The front of our tug needs a removable middle panel to close the electrical bay, 40 a year. Distances are ahead of the drive axle, heights above the floor.

Two upright frame plates have their inner faces at x ±300. Each has M8 threads at 1,878 ahead, 271 high, and at 1,906 ahead, 218 high, with access from inside the bay. The lid above ends at 1,878 ahead, 335 high. The covers on both sides start at x ±302; their front slopes from that same height to 1,965 ahead, 170 high, then drops straight to 108. The panel should continue their faces.

Behind it, the frame's floor plate ends at 1,935 ahead, 132 to 147 high, and should be hidden. Nothing may hang below 60. Expect spray, de-icing fluid and the odd knock.

To continue the side covers, the panel has the same two faces: a slope about 180 long and an upright chin of 62. The chin reaches down to 108, so it hides the floor plate's edge and keeps well above the 60 limit. At 598 wide it leaves 3 to the cover on each side. The slope ends 6 short of the lid's corner, which leaves room for the lid's edge.

It is one blank of 3 mm DC01, laser-cut, bent along three lines (the chin and two side flanges) and powder coated. That thickness takes a knock, and no welding is needed.

A flange on each side, up to 48 deep, folds back against the frame plates. Its two 9 holes lie 30 behind the sloping face and take M8 screws from inside, so no heads show at the front. The flanges stop short of the slope's ends, clear of the chin's bend and of the lid.

The width is set by the frame plates, which are 600 apart. A panel of 600 over the flanges wouldn't go in freely, as it leaves nothing for paint, zinc and the scatter of bending and welding. At 598 there is 1 to each frame plate, filled with shims at the screws.

CAD program (OpenSCAD, mm):

```openscad
// Nose panel. Its side flanges are screwed to the frame plates from inside. The origin is on the floor under the drive axle; ahead is -y.

$fn = 96;

SHEET = 3;
FOLD_R = 3;
CLEAR_8 = 9;
SIDES = [1, -1];
NOSE_Y = -1965;
DECK_Z = 450;
COVER_Z = DECK_Z + SHEET;
SLOPE_Y = -650;
SLOPE = 5.5;
PANEL_X = 299;  // the panel leaves 1 to each frame plate, for shims
BROW_Y = -1878;
CHIN_Z = 170;
CHIN_FOOT = 108;
NOSE_SCREWS = [[-1878, 271], [-1906, 218]];  // y and z
eps = 0.1;

// Height of the sloping top at y.
function top_z(y) = COVER_Z + (y - SLOPE_Y) * tan(SLOPE);

function arc(centre, r, from, to, steps = 24) =
    [for (i = [0:steps]) let (a = from + (to - from) * i / steps) centre + r * [cos(a), sin(a)]];

way = [BROW_Y - NOSE_Y, top_z(BROW_Y) - CHIN_Z];
length = norm(way) - 2 * SHEET;
lean = atan2(way[1], way[0]);

outer_r = FOLD_R + SHEET;
fold_x = PANEL_X - outer_r;
flange_start = 45;
flange_end = length - 12 - 20 * outer_r / 48;  // where the slanted end meets the fold

// The panel is drawn lying down: y runs up its face from the chin fold, z points out of it.

// Face and chin, folded from one strip.
module face_profile() {
    bend = 90 - lean;
    centre = [outer_r * tan(bend / 2), -outer_r];
    chin_end = -(CHIN_Z - CHIN_FOOT) * [sin(lean), cos(lean)];
    polygon(concat(
        [[length, 0]],
        arc(centre, outer_r, 90, 90 + bend),
        [chin_end, chin_end + SHEET * [cos(lean), -sin(lean)]],
        arc(centre, FOLD_R, 90 + bend, 90),
        [[length, -SHEET]]
    ));
}

// Section across a side flange and its fold.
module flange_section() {
    centre = [fold_x, -outer_r];
    polygon(concat(
        [[fold_x - SHEET, 0]],
        arc(centre, outer_r, 90, 0),
        [[PANEL_X, -60], [PANEL_X - SHEET, -60]],
        arc(centre, FOLD_R, 0, 90),
        [[fold_x - SHEET, -SHEET]]
    ));
}

// Side view of a flange, with its two free corners rounded.
module flange_outline() {
    intersection() {
        offset(r = 10) offset(delta = -10)
            polygon([[flange_start, 24], [flange_start, -48], [length - 32, -48], [length - 2, 24]]);
        translate([flange_start - 1, -60])
            square([flange_end - flange_start + 1, 61]);
    }
}

module side_flange() {
    intersection() {
        translate([0, length, 0])
            rotate([90, 0, 0])
                linear_extrude(length) flange_section();
        translate([fold_x - 10, 0, 0])
            rotate([90, 0, 90])
                linear_extrude(20) flange_outline();
    }
}

// Room for a side fold, with a relief at each end.
module fold_notch() {
    y0 = flange_start - SHEET;
    y1 = length - 12 + SHEET;
    translate([fold_x, y0, -SHEET - eps])
        cube([outer_r + eps, y1 - y0, SHEET + 2 * eps]);
}

module folded_panel() {
    difference() {
        translate([-PANEL_X, 0, 0])
            rotate([90, 0, 90])
                linear_extrude(2 * PANEL_X) face_profile();
        for (s = SIDES)
            mirror([1 - s, 0, 0]) fold_notch();
    }
    for (s = SIDES)
        mirror([1 - s, 0, 0]) side_flange();
}

difference() {
    translate([0, NOSE_Y, CHIN_Z])
        rotate([lean, 0, 0])
            folded_panel();
    for (p = NOSE_SCREWS)
        translate([0, p[0], p[1]])
            rotate([0, 90, 0])
                cylinder(d = CLEAR_8, h = 2 * PANEL_X + 2, center = true);
}
```
